In this vacuum gripper, 80 loose 5 mm balls lie in 5.5 mm pockets in a suction plate, in 8 columns along X and 10 rows along Y, at 21 mm pitch about the centre. Your part covers the pockets, and each ball shuts against it when its cell is open to the air.

A shut cell that is then covered, about 4 ml, must empty by itself in around half a second. The leak that does this may not exceed 0.7 Nl/min per cell at -60 kPa.

The suction plate offers M3 threads at X ±21 and ±63, Y 0, ±42 and ±84, and 4 mm dowels at (0, ±63). Housing posts of 7 mm pass through at (±42, ±63). The chamber is 168 x 202 mm with 12 mm corners and 4.5 mm high, including 1.65 mm screw heads. Yearly need: 500.

The height left is 4.5 - 1.65 = 2.85 mm, so I use 2 mm sheet in 6061-T6, 162 x 200 mm with 10 mm corners. It clears the chamber wall by 3 mm along X and 1 mm along Y.

Each seat is a plain 3.4 mm hole. A 5 mm ball sinks partly into it and centres itself. The M3 clearance holes have the same size, so one drill makes all 100.

A 1 mm hole set off-centre cuts a notch 0.15 mm beyond the seat's edge. With the ball shut it leaves about 0.06 mm², which passes some 0.55 Nl/min at -60 kPa. That empties the cell in the time asked, within the leak limit.

Dowel holes of 4.05 mm keep the seats over the balls. The posts get 8 mm holes and never touch.

Everything is drilled and cut in one set-up with the seat side up, so no exit burr forms where the balls seal. The plate is black anodised.

The model, in CadQuery:

```python
"""Valve plate. A seat over each ball. Its notch empties a shut cell in half a second once the load covers it, and the ball drops again."""

import cadquery as cq

DOWEL_SLIP = 4.05
CELL_PITCH = 21
CELL_COLUMNS = 8
CELL_ROWS = 10
CELLS = [((i - (CELL_COLUMNS - 1) / 2) * CELL_PITCH, (j - (CELL_ROWS - 1) / 2) * CELL_PITCH) for j in range(CELL_ROWS) for i in range(CELL_COLUMNS)]
VALVE_L, VALVE_W, VALVE_R, VALVE_T, VALVE_HOLE = 162, 200, 10, 2, 3.4
SEAT_D, BLEED_D, BLEED_DEPTH = 3.4, 1, 0.15  # a notch in each seat leaves 0.06 mm2 open past the shut ball
BLEED_AT = (SEAT_D - BLEED_D) / 2 + BLEED_DEPTH
VALVE_SCREWS = [((2 * i + 1 - CELL_COLUMNS / 2) * CELL_PITCH, (2 * j + 1 - CELL_ROWS / 2) * CELL_PITCH) for j in range(CELL_ROWS // 2) for i in range(CELL_COLUMNS // 2)]
VALVE_DOWELS = [(0, 3 * CELL_PITCH), (0, -3 * CELL_PITCH)]
POST_HOLE = 8
POSTS = [(i * 2 * CELL_PITCH, j * 3 * CELL_PITCH) for i in (1, -1) for j in (1, -1)]

result = (
    cq.Workplane("XY")
    .box(VALVE_L, VALVE_W, VALVE_T, centered=(True, True, False))
    .edges("|Z")
    .fillet(VALVE_R)
    .faces(">Z")
    .workplane(origin=(0, 0, VALVE_T))
    .pushPoints(CELLS)
    .hole(SEAT_D)
    .pushPoints([(x, y + BLEED_AT) for x, y in CELLS])
    .hole(BLEED_D)
    .pushPoints(VALVE_SCREWS)
    .hole(VALVE_HOLE)
    .pushPoints(VALVE_DOWELS)
    .hole(DOWEL_SLIP)
    .pushPoints(POSTS)
    .hole(POST_HOLE)
)
```
